A 15 t column slides along the bed of a gear hobbing machine. On each side something must hook it under the bed's way, so that the cut can't tip it. Distances are from the machine's middle plane.

- Way: its lip overhangs the bed's side, from 740 to 800. Running clearance under it: 0.05.
- Column: its base is 1,650 long. Beside the lip it has a skirt out to 880, which starts at 800 on one side and, behind a gib, at 820 on the other. The skirt's underside lies 0.05 below the lip's and can be tapped M20.
- Load: 20 kN of cutting force, 2.37 m above the ways. 20 x 2.37 / 1.65 / 2 = 14.4 kN of lift on each side.
- On one side a scale's reading head hangs from it at mid-length, by two M8 screws 40 apart, at 818.
- Way oil and chips.
- 12 a year, one design for both sides.

The skirt already sits 0.05 below the lip, so a flat plate screwed against it gives the running clearance without any adjustment. It only has to be flat. I mill and drill it from C45, relieve it, because a bar this long would bow later, and grind both faces.

It is 1,620 x 135 x 38.1. The inner edge lies at 745: 55 mm reach under the lip, and 5 remain to the bed's side.

Six M20 screws, 300 apart, sit at 850, in the skirt on either side of the machine. Tipping lifts one end of the column, so the whole 14.4 kN may fall on the last screw's share, which is 60 + 150 - 22 = 188 mm wide at the hole. The lever from the lip's middle is 77.5 mm, and 14,400 x 77.5 x 6 / (188 x 38.1²) = 25 MPa at the line of holes.

Two M8 threads at mid-length take the reading head. Both plates have them, so one piece fits either side.

The part in build123d (millimetres):

```python
"""Keep plate.

z = 0 is the face that meets the skirt, and z points down on the machine. y = 0 is the line of the M20 screws, 850 from the machine's middle plane, and y points toward that plane."""

import math
from build123d import *

def row(first, last, count):
    return [first + (last - first) * k / (count - 1) for k in range(count)]


def both(half):
    return (-half, half)


CUT = Mode.SUBTRACT
SIDES = (-1, 1)
EAST, WEST, NORTH, SOUTH, UP, DOWN = (1, 0, 0), (-1, 0, 0), (0, 1, 0), (0, -1, 0), (0, 0, 1), (0, 0, -1)
CLEAR = {4: 4.5, 5: 5.5, 6: 6.6, 8: 9, 10: 11, 12: 13.5, 16: 17.5, 20: 22, 24: 26, 30: 33}  # ISO 273
PLATE_5 = 4.76
SCALE_DEEP = 37
SCALE_PAD = 5
BED_Y = 740
WAY_LIP = 80
BASE_L = 1650
BASE_Y = 880
PLAY = 0.05
KEEP_Y, KEEP_T, KEEP_BOLT_Y = 745, 38.1, 850


def facing(at, way, x_way=None):
    """A place whose z axis points the given way: for a screw, out of the face that its head bears on."""
    return Location(Plane(at, x_dir=x_way or (NORTH if way[0] else EAST), z_dir=way))


def grid(at, xs, ys):
    return [at * Pos(x, y, 0) for x in xs for y in ys]


def within(frames, places):
    """The places as seen from outside each of the frames."""
    return [frame * place for frame in (frames if isinstance(frames, list) else [frames]) for place in places]


def raised(places, by):
    return [place * Pos(0, 0, by) for place in places]


def outline(corners):
    """A face through the corners (u, v), or (u, v, radius) where they are rounded."""
    points, ends = [Vector(*corner[:2]) for corner in corners], []
    for k, corner in enumerate(corners):
        here, radius = points[k], corner[2] if len(corner) > 2 else 0
        back, ahead = (points[k - 1] - here).normalized(), (points[(k + 1) % len(points)] - here).normalized()
        half = math.radians(back.get_angle(ahead)) / 2
        reach = radius / math.tan(half)
        ends.append((here + back * reach, here + (back + ahead).normalized() * (radius / math.sin(half) - radius) if radius else None, here + ahead * reach))
    edges = []
    for k, (start, middle, end) in enumerate(ends):
        if (start - ends[k - 1][2]).length > 1e-6:
            edges.append(Edge.make_line(ends[k - 1][2], start))
        if middle is not None:
            edges.append(Edge.make_three_point_arc(start, middle, end))
    return Face(Wire(edges))


def oblong(us, vs, radius=0):
    return [(us[0], vs[0], radius), (us[1], vs[0], radius), (us[1], vs[1], radius), (us[0], vs[1], radius)]


def prism(axis, section, span, mode=Mode.ADD):
    """Extrudes a section along "x" (drawn in y, z), "y" (x, z) or "z" (x, y) over the span."""
    low, high = sorted(span)
    plane, way = {"x": (Plane.YZ.offset(low), EAST), "y": (Plane.XZ.offset(-low), NORTH), "z": (Plane.XY.offset(low), UP)}[axis]
    add(Solid.extrude(plane * (outline(section) if isinstance(section, list) else section), Vector(way) * (high - low)), mode=mode)


def rod(places, d, span, mode=Mode.ADD):
    """A cylinder over the span of each place's z axis."""
    with Locations(*raised(places if isinstance(places, list) else [places], sum(span) / 2)):
        Cylinder(d / 2, abs(span[1] - span[0]), mode=mode)


def bore(places, d, span):
    rod(places, d, span, CUT)


def flat_plate(corners, thick, holes=()):
    """A plate on z = 0; holes: (x, y, diameter)."""
    with BuildPart() as plate:
        prism("z", corners, (0, thick))
        for d in sorted({hole[2] for hole in holes}):
            bore([Pos(x, y, 0) for x, y, size in holes if size == d], d, (0, thick))
    return plate.part


KEEPS = [facing((-BASE_L / 2, s * KEEP_BOLT_Y, -WAY_LIP - PLAY), DOWN, (s, 0, 0)) for s in SIDES]
X_READER = facing((-BASE_L / 2, BED_Y + SCALE_PAD, -210), NORTH, WEST)  # the scale's reading head, from the middle of the column's front, level with the ways
X_READER_TOP = -WAY_LIP - PLAY - KEEP_T - X_READER.position.Z
X_READER_SCREWS = [facing((x, X_READER_TOP - PLATE_5, SCALE_DEEP + 36), SOUTH) for x in both(20)]
KEEP_SCREWS = grid(Pos(0, 0, KEEP_T), row(-750, 750, 6), [0])

holes = [(screw.position.X, 0, CLEAR[20]) for screw in KEEP_SCREWS]
holes += [(screw.position.X, screw.position.Y, 8) for screw in within(KEEPS[1].inverse() * X_READER, X_READER_SCREWS)]

result = flat_plate(oblong(both(BASE_L / 2 - 15), (KEEP_BOLT_Y - BASE_Y, KEEP_BOLT_Y - KEEP_Y)), KEEP_T, holes)
```
